- Job: steadies the post of a measuring gantry against sideways sway. A matching brace stands on the other side.
- Datum: the post's centre line, at the level of the floor frame's top.
- Upper neighbour: the post, 100 mm square, its corners rounded to 8 mm. The brace meets its side face, 50 mm from the centre line, with its middle 593 mm up and 3 mm toward the turntable.
- Lower neighbour: a floor tube 60 mm wide with a level top, running away at 39 deg to the frame's main beam. The brace's middle lands on it 755 mm toward the turntable and 659 mm aside.
- Both neighbours are mild steel and belong to one welded frame.
- Load: the arm drive's peak of 330 N m, about 1 kN along the brace, either way.
- Indoors, dark laboratory.
- Two a year.

The brace is a straight strut between two flat faces, so I saw it from mild steel box and weld it. The section is 60 x 120 x 3 mm. With about 1020 mm2 of steel, 1 kN gives only 1 N/mm2, so the neighbours set the size. The width matches the floor tube's 60 mm. At 39 deg it also spreads to 60 / sin 39 = 95 mm on the post, which takes up the whole 100 mm face. As the middle lies 3 mm off the centre line, the edge toward the turntable even stands 3 + 47.7 - 50 = 0.7 mm past the face. There the post's rounded corner leaves a gap of about 1 to 4 mm under the brace's wall, and the weld must fill it. An 80 mm tube would need 127 mm and overhang by 17 mm.

The 120 mm side stands upright, in the plane of the slope. The length between the two middles is 1135 mm, at 31.5 deg to the floor. The lower end needs one cut, 58.5 deg from square. The upper end is a compound cut, because the post's face is turned from the brace's run as well as from its slope.

Welding shuts the tube, so a 4 mm hole in the underside lets hot air out.

CAD program (FreeCAD, mm):

```python
"""Rear brace.

The origin is the middle of the upper end, on the post's face; z runs down along the tube, and y points to its upper side.
BRACE_Z and DECK_Z count from the floor; the brief's datum lies at DECK_Z.
"""

import FreeCAD as App
import Part
from FreeCAD import Vector
from math import cos, radians, sin

BEAM_Z, BEAM_H = 62, 120
DECK_Z = BEAM_Z + BEAM_H
BRACE_BOX = (60, BEAM_H, 3)
DIAGONAL_ANGLE, BRACE_SLOPE, BRACE_Z = 39, 31.5, 775  # a brace's middle meets the post at z
VENT_D = 4  # lets the air out of a closed tube while it is welded


def rounded_bar(w, h, r, z, length):
    """A bar along z with rounded corners, centred on the z axis."""
    bar = Part.makeBox(w, h, length, Vector(-w / 2, -h / 2, z))
    return bar.makeFillet(r, [e for e in bar.Edges if e.BoundBox.ZLength > length / 2])


def beyond(at, normal, size):
    """A block that lies on the face through a point, on the side of the normal."""
    block = Part.makeBox(size, size, size, Vector(-size / 2, -size / 2, 0))
    block.Placement = App.Placement(at, App.Rotation(Vector(0, 0, 1), normal))
    return block


w, h, wall = BRACE_BOX
diagonal, slope = radians(DIAGONAL_ANGLE), radians(BRACE_SLOPE)
length = (BRACE_Z - DECK_Z) / sin(slope)

# normals of the post's face and of the deck, in the tube's frame, both pointing down the tube
post_normal = Vector(-cos(diagonal), sin(diagonal) * sin(slope), sin(diagonal) * cos(slope))
deck_normal = Vector(0, -cos(slope), sin(slope))

spare = 2 * max(BRACE_BOX)
outside = rounded_bar(w, h, 2 * wall, -spare, length + 2 * spare)
inside = rounded_bar(w - 2 * wall, h - 2 * wall, wall, -spare, length + 2 * spare)
tube = outside.cut(inside)

tube = tube.cut(beyond(Vector(0, 0, 0), -post_normal, 4 * spare))
tube = tube.cut(beyond(Vector(0, 0, length), deck_normal, 4 * spare))

vent = Part.makeCylinder(VENT_D / 2, wall + 1, Vector(0, -h / 2, 300), Vector(0, 1, 0))

result = tube.cut(vent)
Part.show(result)
```
